Cover the right flank of a couch saddle. Datum: the front fixing screw, heights from the saddle plate's underside.

The plate is 12 thick and stands out 69 beyond a steel beam. It runs from 141 ahead to 976 behind. Its edge has two M5 threads, 6 up, at the datum and 755 behind. Something 1,003 behind limits the length.

The couch top's carriage slides past 156 up, the screw heads under it 148 up. The lift's skirt ends 15 below the plate's underside, its cross rails and rack 14 below, and the saddle moves sideways over them.

Stuck to the cover, each with a thin lead passing through:
- a keypad 370 by 52, 12 high over its buttons, centred 75 behind, 65 up, its lead 60 behind its centre
- a grip pad 170 by 32, 18 high, centred 460 behind, 55 up
- a contact strip 1,100 by 7, centred 418 behind, 7 below

Passing people must not press keypad or grip by accident. 400 a year.

Keypad and grip must sit below the surface, and that shapes the part. I form two recesses 22 mm deep, so the buttons end 10 mm under the face and the grip 4 mm. A rib between the recesses keeps the long face stiff.

It is 4 mm flame-retardant ABS, vacuum-formed, trimmed and drilled. Recess walls lean 12° and outer walls 2°, so the part leaves the tool. The sheet thins where it is drawn, to about 2.5 mm on average in the recesses.

The cover is 1,165 mm long, from 165 ahead of the datum to 1,000 behind, 3 mm short of the limit. It reaches from 12 below the plate's underside to 133 above. That clears the skirt by 3 mm, the cross rails and rack by 2 and the screw heads under the carriage by 15. Its inner rim stops 4 mm from the beam. Along the top a ledge stands out 7 mm and stiffens the edge.

The face lies against the plate's edge, where two M5 screws hold it. Three more 5.5 mm holes pass the leads.

The two screws alone would hold the cover too weakly for someone to lean on. They sit 6 mm below the plate's top edge, and above it only the rear end wall could meet the beam. A push of 250 N on the ledge near the front, 120 up, would pull the screws with 250 × 108 / 6 = 4,500 N together. That is about 48 MPa under their heads, and ABS yields at about 40. So three ABS blocks, 40 mm square, are bonded inside, 65 up, and rest on the beam: one 47 mm deep behind each recess, at the datum and 375 behind it, and one 69 mm deep behind the plain rear face, 755 behind. They stay 65 mm or more clear of the keypad's and grip's leads. The sheet's inside lies on the tool, so its thinning doesn't change their depth. The pull then falls to 250 × 55 / 59 = 233 N, about 2.5 MPa under the heads.

CAD program (CadQuery, mm):

```python
"""Right saddle cover. X runs forward, with the front fixing screw at -945; Y is height, with the saddle plate's underside at 665; Z points outward from the inner rim."""

from math import cos, radians, sin, tan
import cadquery as cq

WALL = 4
SCISSOR_L = 860
SCISSOR_ANGLES = (6.7, 15.65, 47.2)
TABLE_DROP = 48
PIVOT_Z = 105
RISE = SCISSOR_L * sin(radians(SCISSOR_ANGLES[1]))
RAIL_BLOCK = (48, 80, 36)
LIFT_TABLE_Z, DECK_PLATE_T = PIVOT_Z + 2 * RISE + TABLE_DROP, 12
KEYPAD_Y = -1020
SADDLE_Z = LIFT_TABLE_Z + DECK_PLATE_T + RAIL_BLOCK[2]
SIDE_COVER_X, SIDE_COVER_Y, SIDE_COVER_Z, SIDE_RECESS = (229, 298), (-1945, -780), (653, 798), (-1505, -815, 692, 768)
SIDE_SCREW_Y = (-1700, -945)
RECESS_DEPTH = 22
SADDLE_LEDGE = (28, 7)
RECESS_RIB_Y = (-1265, -1222)
# Blocks bonded inside, which rest on the beam: the middle of each along X, and how far the face is sunk there
RESTS = ((SIDE_SCREW_Y[1], RECESS_DEPTH), (-1320, RECESS_DEPTH), (SIDE_SCREW_Y[0], 0))
REST_SIZE, BEAM_GAP = 40, 4


def outline(width, height, radius, inset=0):
    """A rectangle with rounded corners, drawn inset inside these sizes."""
    return cq.Sketch().rect(width - 2 * inset, height - 2 * inset).vertices().fillet(radius - inset)


def tub(x0, x1, y0, y1, radius, depth, draft, edge, wall=0, run_out=0):
    """A drafted body on a rounded rectangle, from its rim at Z = 0 up to its rounded floor; with wall, the room inside it."""
    slope = tan(radians(draft))
    inset = wall / cos(radians(draft))
    sections = [
        outline(x1 - x0, y1 - y0, radius, inset + z * slope).moved(cq.Location((0, 0, z)))
        for z in (-run_out, depth - wall)
    ]
    return (
        cq.Workplane("XY", origin=((x0 + x1) / 2, (y0 + y1) / 2, 0))
        .placeSketch(*sections)
        .loft(ruled=True)
        .faces(">Z")
        .edges()
        .fillet(edge - wall)
    )


CLEAR = {3: 3.4, 4: 4.5, 5: 5.5, 6: 6.6, 8: 9, 10: 11, 12: 13.5, 16: 17.5, 20: 22}


def side_cover_skin(wall):
    """The cover's outside before trimming, or with wall its inside."""
    (y0, y1), (z0, z1), (u0, u1, v0, v1) = SIDE_COVER_Y, SIDE_COVER_Z, SIDE_RECESS
    depth = SIDE_COVER_X[1] - SIDE_COVER_X[0]
    body = tub(y0, y1, z0 - 80, z1, 30, depth, 2, 18, wall, 40)
    for a, b in ((u0, RECESS_RIB_Y[0]), (RECESS_RIB_Y[1], u1)):
        recess = tub(a, b, v0, v1, 14, RECESS_DEPTH, 12, 5, -wall, 3)
        body = body.cut(recess.rotate((0, 0, 0), (1, 0, 0), 180).translate((0, v0 + v1, depth)))
    rims = [edge for wire in body.faces(">Z").val().innerWires() for edge in wire.Edges()]
    body = body.newObject(rims).fillet(7 - wall)
    low, high = z1 - 1 - SADDLE_LEDGE[0], z1 - 1
    return body.union(tub(y0 + 16, y1 - 16, low, high, 13, depth + SADDLE_LEDGE[1], 2, 9, wall))


FAR = 3000
CONTACT_EDGE_AT, RELEASE_PAD_AT = (sum(SIDE_COVER_Y) / 2, SIDE_COVER_Z[0] + 5), (SIDE_RECESS[0] + 100, SIDE_RECESS[2] + 28)

trim = cq.Workplane("XY", origin=(-FAR, SIDE_COVER_Z[0], 0)).box(FAR, FAR, FAR, centered=False)
shell = side_cover_skin(0).intersect(trim).cut(side_cover_skin(WALL))
depth = SIDE_COVER_X[1] - SIDE_COVER_X[0]

braced = shell
middle = sum(SIDE_RECESS[2:]) / 2
for x, sunk in RESTS:  # drawn into half the wall, so that cover and blocks make one solid
    braced = braced.union(
        cq.Workplane("XY", origin=(x, middle, -BEAM_GAP))
        .rect(REST_SIZE, REST_SIZE)
        .extrude(BEAM_GAP + depth - sunk - WALL / 2)
    )

face_holes = [(y, SADDLE_Z + DECK_PLATE_T / 2) for y in SIDE_SCREW_Y] + [CONTACT_EDGE_AT]
recess_holes = [(KEYPAD_Y - 60, middle), RELEASE_PAD_AT]

result = braced
for places, z in ((face_holes, depth), (recess_holes, depth - RECESS_DEPTH)):
    result = result.cut(
        cq.Workplane("XY", origin=(0, 0, z + 3))
        .pushPoints(places)
        .circle(CLEAR[5] / 2)
        .extrude(-(WALL + 6))
    )
```
